- This part joins a carrying handle to the head of a 14.8 kg hydraulic bender. The handle's legs are also the tool's front stand.
- Distances are from the tool's axis. The legs are upright 16 mm steel rods, 114 mm apart between centres, to be joined to this part for good.
- The head's neck is 42 mm wide. Its flat underside lies 56 mm below the axis and is 20 mm long fore and aft, with two M6 threads, 14 mm deep, at 11 mm either side of the middle.
- The head's round hub, 65 mm across, lies above.
- The ground is 72 mm below the axis when the tool stands; nothing but the legs may touch it here.
- Load: the tool's whole weight, 14.8 × 9.81 = 145 N, when carried or set down, plus site knocks.
- Yearly number: 3,000. Outdoor use.

The head rests in a U-shaped plate, so its weight bears straight on the plate and the two M6 screws only keep it there. The plate is laser cut from 12 mm S355, which welds well to the rods, then drilled in a jig. It is powder coated together with the handle.

The notch is 44 mm wide and leaves 1 mm each side of the neck. Each end edge gives 22 mm of height for welding to a leg.

Height under the head is tight. From seat to ground there are 16 mm, and an M6 screw head takes 6. A bridge 9 mm deep leaves the screw heads 1 mm off the ground.

The screws pass upward through the plate's edge. At 12 mm thick it seats the 10 mm screw heads fully and leaves 2.7 mm beside each 6.6 mm hole. At a hole, 46 mm from the leg's centre, half the weight gives 72.5 × 46/73 = 46 MPa, which leaves ample strength for knocks.

The part in OpenSCAD (millimetres):

```openscad
// Saddle, drawn in its place on the tool: x runs rearward from the head's flange, z upward from the tool's axis.

$fn = 96;

NECK_W = 42;
SADDLE_Z = -56;
HANDLE_X = -48;
HANDLE_D = 16;
HANDLE_Y = 57;
SADDLE_T = 12;
SADDLE_LOW = -65;
// Corners of one half: y, z, radius
SADDLE_HALF = [[30, SADDLE_LOW, 8],
               [HANDLE_Y - HANDLE_D / 2, -58, 0],
               [HANDLE_Y - HANDLE_D / 2, -36, 0],
               [NECK_W / 2 + 1, -36, 2],
               [NECK_W / 2 + 1, SADDLE_Z, 1]];
SADDLE = both_sides(SADDLE_HALF);
SADDLE_SCREWS = [[HANDLE_X, -11], [HANDLE_X, 11]];
eps = 0.01;

function both_sides(half) = concat(half,
    [for (i = [len(half) - 1 : -1 : 0]) [-half[i][0], half[i][1], half[i][2]]]);

function xy(p) = [p[0], p[1]];
function unit(v) = v / norm(v);

// Arc of radius r in the corner p, between its neighbours a and b.
function rounded(a, p, b, r, steps = 12) =
    let (u = unit(a - p),
         v = unit(b - p),
         half_angle = acos(u * v) / 2,
         centre = p + unit(u + v) * r / sin(half_angle),
         from = p + u * r / tan(half_angle) - centre,
         to = p + v * r / tan(half_angle) - centre,
         start = atan2(from[1], from[0]),
         sweep = (atan2(to[1], to[0]) - start + 540) % 360 - 180)
    [for (i = [0 : steps])
        centre + r * [cos(start + sweep * i / steps), sin(start + sweep * i / steps)]];

// A face from corners, rounded where they have a radius.
module outline(points) {
    n = len(points);
    polygon([for (i = [0 : n - 1])
        let (p = points[i])
        each p[2] > 0
            ? rounded(xy(points[(i + n - 1) % n]), xy(p), xy(points[(i + 1) % n]), p[2])
            : [xy(p)]]);
}

// Holes down from z, open at both ends.
module holes(z, places, d, depth) {
    for (p = places)
        translate([p[0], p[1], z - depth - eps])
            cylinder(d = d, h = depth + 2 * eps);
}

module saddle() {
    difference() {
        translate([HANDLE_X, 0, 0])
            rotate([90, 0, 90])
                linear_extrude(SADDLE_T, center = true)
                    outline(SADDLE);
        holes(SADDLE_Z, SADDLE_SCREWS, 6.6, SADDLE_Z - SADDLE_LOW);
    }
}

saddle();
```
